This part joins two boom tubes of a cargo drone and carries a lift motor between them. The datum is the crossing of rotor and boom axes.

- The tubes are 70 x 1.5 mm and start 58 mm each side of the datum.
- The motor is 82 mm across, with four M4 threads on a 40 mm circle in its base. Its three leads must reach a controller on the other side of the motor's seat.
- The controller, 34 x 64 x 22 mm, needs cooling contact. Two M3 screws 17 mm each side of the datum hold it, and it must come out away from the motor.
- A cover is held by M4 screws through the tubes, 78 mm each side.
- The outer rotor's cables pass through the part: two of 5.3 mm on one side of the controller, thin bus wires on the other.
- Thrust is 190 N here and 190 N from another rotor 767 mm farther out. Motor torque is 7.2 N m.
- Salt air; 240 a year.

Everything lies along one axis, so an extruded 6061 profile gives most of the shape, and milling opens it for the motor and the controller. It is 192 mm long and 66.7 mm across. An extruded diameter of this size varies by about 0.5 mm, too much for the glue gap, so the profile is ordered 68 mm across and its outside is turned to 66.7 mm. Each end enters its tube by 38 mm with 0.15 mm for glue, and the cover's tapped holes locate it while the glue sets.

A 4 mm web, its top 17 mm above the axis, carries the motor on one face and cools the controller on the other. A 26 x 30 mm opening in it passes the leads.

The lower opening is cut 24 mm below the axis. There the mouth is 40 mm wide and the 34 mm controller passes; at 27 mm it would be only 32 mm.

Cheeks up to 4.9 mm thick carry the bending past the openings. The worst moment is 190 x (0.819 + 0.052) = 165 N m, about 70 MPa.

The part in build123d (millimetres):

```python
"""Inner mount."""

import math
from build123d import *

CLEAR = {3: 3.4, 4: 4.5, 5: 5.5, 6: 6.6, 8: 9}  # clearance holes
SIDES = (1, -1)  # each side of the datum, along the boom
X, Y, Z = Vector(1, 0, 0), Vector(0, 1, 0), Vector(0, 0, 1)
BOOM_D = 70
BOOM_WALL = 1.5
BOOM_BORE = BOOM_D - 2 * BOOM_WALL
MOUNT_D, MOUNT_WALL, MOUNT_CHEEK, MOUNT_DECK, MOUNT_WEB, MOUNT_BACK = BOOM_BORE - 0.3, 2, 28.5, 17, 4, -24
MOUNT_WINDOW = 52
POD_SCREW = 78
MOUNT_END = 96
LIFT_PCD = 40
ESC_SCREW = 17


def rod(at, along, d, length, mode=Mode.ADD):
    add(Solid.make_cylinder(d / 2, length, Plane(Vector(at), z_dir=along)), mode=mode)


def bore(at, along, d, depth):
    rod(at, along, d, depth, Mode.SUBTRACT)


def countersink(at, along, thread, depth):
    """A clearance hole with the seat of an ISO 10642 head."""
    bore(at, along, CLEAR[thread], depth)
    add(Solid.make_cone(1.15 * thread, 0.15 * thread, thread, Plane(Vector(at), z_dir=along)), mode=Mode.SUBTRACT)


def block(xs, ys, zs, mode=Mode.ADD):
    low, high = zip(*map(sorted, (xs, ys, zs)))
    add(Solid.make_box(*(b - a for a, b in zip(low, high)), Plane(low)), mode=mode)


def about(middle, size):
    return middle - size / 2, middle + size / 2


def ring(d, count=4, start=45):
    return [(d / 2 * math.cos(a := math.radians(start + 360 * k / count)), d / 2 * math.sin(a)) for k in range(count)]


def across(y):
    """The plane across the boom at y: its x and y are x and z, and it faces -Y."""
    return Plane.XZ.offset(-y)


PHASE_WAY = (-63, 26, 30)  # y, width, length


def phase_way():
    with BuildSketch() as way:
        with Locations((0, PHASE_WAY[0])):
            RectangleRounded(*PHASE_WAY[1:], 6)
    return way.sketch


start = -MOUNT_END

with BuildPart() as part:
    with BuildSketch(across(MOUNT_END)) as profile:
        Circle(MOUNT_D / 2 - MOUNT_WALL)
        Rectangle(2 * MOUNT_CHEEK, MOUNT_D, mode=Mode.INTERSECT)
        with Locations((0, MOUNT_DECK - MOUNT_WEB / 2)):
            Rectangle(MOUNT_D, MOUNT_WEB, mode=Mode.SUBTRACT)
        fillet([v for v in profile.vertices() if v.Y > MOUNT_DECK - 1], 1.5)
    rod((0, start, 0), Y, MOUNT_D, MOUNT_END - start)
    extrude(amount=MOUNT_END - start, mode=Mode.SUBTRACT)
    for zs in ((MOUNT_DECK, MOUNT_D), (MOUNT_BACK, -MOUNT_D)):
        block(about(0, BOOM_D), about(0, 2 * MOUNT_WINDOW), zs, Mode.SUBTRACT)
    for x, y in ring(LIFT_PCD):
        countersink((x, y, MOUNT_DECK - MOUNT_WEB), Z, 4, MOUNT_WEB)
    for side in SIDES:
        bore((0, side * ESC_SCREW, MOUNT_DECK), -Z, 3, MOUNT_WEB)
        if side * POD_SCREW > start:
            bore((-BOOM_D, side * POD_SCREW, 0), X, 4, 2 * BOOM_D)
    if start < PHASE_WAY[0]:
        with BuildSketch():
            add(phase_way())
        extrude(amount=MOUNT_D, mode=Mode.SUBTRACT)

result = part.part
```
